Design the straight members for the base of a benchtop filling machine and for one of its two uprights. Two lie across the bench, 500 mm long between two side members, and carry a beam whose underside is 20 mm above the bench. The side members start level with the front and must run past the uprights, which stand from 390 to 410 mm behind it. The upright carries one end of a cross beam centred 360 mm up and reaching 400 mm.

A carriage on that beam can push sideways with 250 N, shared by both uprights. Everything joins with corner brackets whose 20 mm legs take one M5 screw each, and their positions must stay adjustable. No member may exceed 550 mm. We need 200 a year, in a place that gets splashed.

Five members per machine have slightly different needs, but one bar can meet them all. The crosswise pair needs exactly 500 mm, the side members over 410 and the upright over 400, so all are sawn to 500 and there is one length to stock.

The section is 20 x 60 mm V-slot extrusion in 6063, anodised against splashes. Laid flat, it is 20 mm high and carries the beam at the right level. As an upright, its 60 mm side faces along the sideways push. Each upright takes 125 N at 360 mm. Even with only a quarter of the solid outline's stiffness, 90,000 mm⁴, it bends 125 x 360³ / (3 x 69,000 x 90,000) = 0.3 mm, if the joints hold firm.

Three slots on each wide face and one on each edge take the nuts anywhere along the length, so the bar needs no drilled holes. The saw cut is the only operation before anodising.

The model, in FreeCAD:

```python
"""Frame rail, drawn standing as the upright does: its length runs up from z = 0, and its 60 mm side lies along x. The base members are the same bar laid down."""

import math
import FreeCAD as App
import Part
from FreeCAD import Vector

CELL = 20
SLOT_MOUTH, SLOT_THROAT = 9.2, 6.2  # the 90 degree V at the mouth of each slot
SLOT_LIP, SLOT_ROOM, SLOT_WALL = 1.8, 11, 3.45  # lip thickness, width under the lips, depth from the bar's face to the foot of the slot's side walls
CORE, CORE_FLAT, CORE_HOLE = 7.8, 5.7, 4.2
RAIL_R = 1.5
CELLS_2060 = [(-20, 0), (0, 0), (20, 0)]
RAIL_L = 500


def sin(degrees):
    return math.sin(math.radians(degrees))


def cos(degrees):
    return math.cos(math.radians(degrees))


def v_slot_rail(cells, length):
    """A row of 20 mm cells along x: a slot in each free side, and half a void toward each neighbour."""
    half, wall = CELL / 2, CELL / 2 - SLOT_LIP
    slot = [(half, SLOT_MOUTH / 2), (half - (SLOT_MOUTH - SLOT_THROAT) / 2, SLOT_THROAT / 2), (wall, SLOT_THROAT / 2),
            (wall, SLOT_ROOM / 2), (half - SLOT_WALL, SLOT_ROOM / 2), (CORE / 2, CORE_FLAT / 2)]
    web, step = (CORE - CORE_FLAT) / 2, SLOT_ROOM / 2 + SLOT_LIP
    beside_slot = [(half, wall), (step, wall), (step, step - web), (CORE / 2, CORE_FLAT / 2)]

    x0, y0 = cells[0]
    bar = Part.makeBox(len(cells) * CELL, CELL, length, Vector(x0 - half, y0 - half, 0))
    bar = bar.makeFillet(RAIL_R, [e for e in bar.Edges if abs(e.BoundBox.ZLength - length) < 0.01])

    cutters = []
    for x, y in cells:
        for a in (0, 90, 180, 270):
            joined = (x + round(CELL * cos(a)), y + round(CELL * sin(a))) in cells
            side = beside_slot if joined else slot
            points = [Vector(u, v, 0) for u, v in side] + [Vector(u, -v, 0) for u, v in reversed(side)]
            profile = Part.Face(Part.makePolygon(points + points[:1]))
            profile.Placement = App.Placement(Vector(x, y, 0), App.Rotation(Vector(0, 0, 1), a))
            cutters.append(profile.extrude(Vector(0, 0, length)))
        cutters.append(Part.makeCylinder(CORE_HOLE / 2, length, Vector(x, y, 0)))
    return bar.cut(cutters).removeSplitter()


result = v_slot_rail(CELLS_2060, RAIL_L)
Part.show(result)
```
